We need a compound gear for the first reduction in a floor robot's gearboxes. The same piece serves two wheel drives and one brush drive, so that's 300,000 a year.

It turns on a fixed 2 mm steel pin. Take heights along the pin from the gearbox's outer floor face. The seats at its two ends stand at 2.2 and 10.8 mm. The motor's pinion has 12 teeth, module 0.5, shift +0.35, at 15 mm between centres, and spans 2.3 to 6.3 mm. The gear must turn at a quarter of its speed.

On the output side it drives a 50-tooth gear at 18.6 mm, or a 40-tooth one at 15.6 mm. Both are module 0.6, shift -0.35, and span 6.8 to 10.3 mm. All its mates are nylon, with 20 degree teeth.

The worst case is a jammed brush: 0.1 N m on this gear. Normal running is 0.025 N m at 2,400 rpm, greased, in a closed case.

The centre distances settle the teeth: 48 at module 0.5 with a shift of -0.35 for the input, and 12 at module 0.6 with +0.35 for the output. I mould it in acetal, which runs well on steel and against nylon.

The pinion governs the strength. A jam puts 0.1 / 0.0036 = 28 N on its teeth. Over 3.5 mm of face at a form factor of 0.3, that is 44 MPa, which acetal stands for short spells. Normal running gives 11 MPa.

The wheel is 3.2 mm thick and ends at 5.7 mm, clear of the output gear that starts at 6.8. The whole piece is 8.3 mm long between seats 8.6 mm apart, so it has 0.3 mm of end play. The bore is 2.15 mm.

I thin the web to 2 mm from one side. That evens the wall, and the hollow takes the gate's stub, so nothing rubs on the thrust face.

The part in CadQuery (millimetres):

```python
"""First gear."""

from math import acos, cos, degrees, pi, radians, sin, tan
import cadquery as cq

FIRST_WHEEL = (0.5, 48, -0.35)
FIRST_PINION = (0.6, 12, 0.35)
BACKLASH = 0.16
PIN_BORE = 2.15
GEAR_Z = (2.3, 10.6)
LOW_Z = (2.5, 6.3)


def polar(r, angle):
    return r * cos(radians(angle)), r * sin(radians(angle))


def teeth(gear, z0, z1, gap_first=False):
    """An involute gear of 20 degrees with a tooth, or a gap, on +x."""
    module, count, shift = gear
    pitch, pressure = module * count / 2, radians(20)
    base, tip, root = pitch * cos(pressure), pitch + module * (0.97 + shift), pitch - module * (1.25 - shift)
    involute = lambda a: tan(a) - a
    half = lambda r: degrees((pi / 2 + 2 * shift * tan(pressure) - BACKLASH / 2) / count + involute(pressure) - involute(acos(min(base / r, 1))))
    middle = (max(root, base) + tip) / 2
    outline = cq.Workplane("XY").workplane(offset=z0)
    for k in range(count):
        a = 360 / count * (k + gap_first / 2)
        start = polar(root, a - half(root))
        outline = outline.lineTo(*start) if k else outline.moveTo(*start)
        outline = (
            outline.threePointArc(polar(middle, a - half(middle)), polar(tip, a - half(tip)))
            .lineTo(*polar(tip, a + half(tip)))
            .threePointArc(polar(middle, a + half(middle)), polar(root, a + half(root)))
        )
    return outline.close().extrude(z1 - z0)


def web(gear, hub_d, z0, z1):
    """The ring that thins a gear's web between hub and rim."""
    rim_d = gear[0] * (gear[1] - 3.2) - 3.4
    return cq.Workplane("XY").workplane(offset=z0).circle(rim_d / 2).circle(hub_d / 2).extrude(z1 - z0)


def make_first_gear():
    top = LOW_Z[0] + 3.2
    boss = cq.Workplane("XY").workplane(offset=GEAR_Z[0]).circle(5 / 2).extrude(LOW_Z[0] - GEAR_Z[0])
    return (
        teeth(FIRST_WHEEL, LOW_Z[0], top, gap_first=True)
        .union(teeth(FIRST_PINION, top, GEAR_Z[1]))
        .union(boss)
        .cut(web(FIRST_WHEEL, 6, LOW_Z[0], top - 2))
        .faces(">Z")
        .workplane(origin=(0, 0, 0))
        .hole(PIN_BORE)
    )


result = make_first_gear()
```
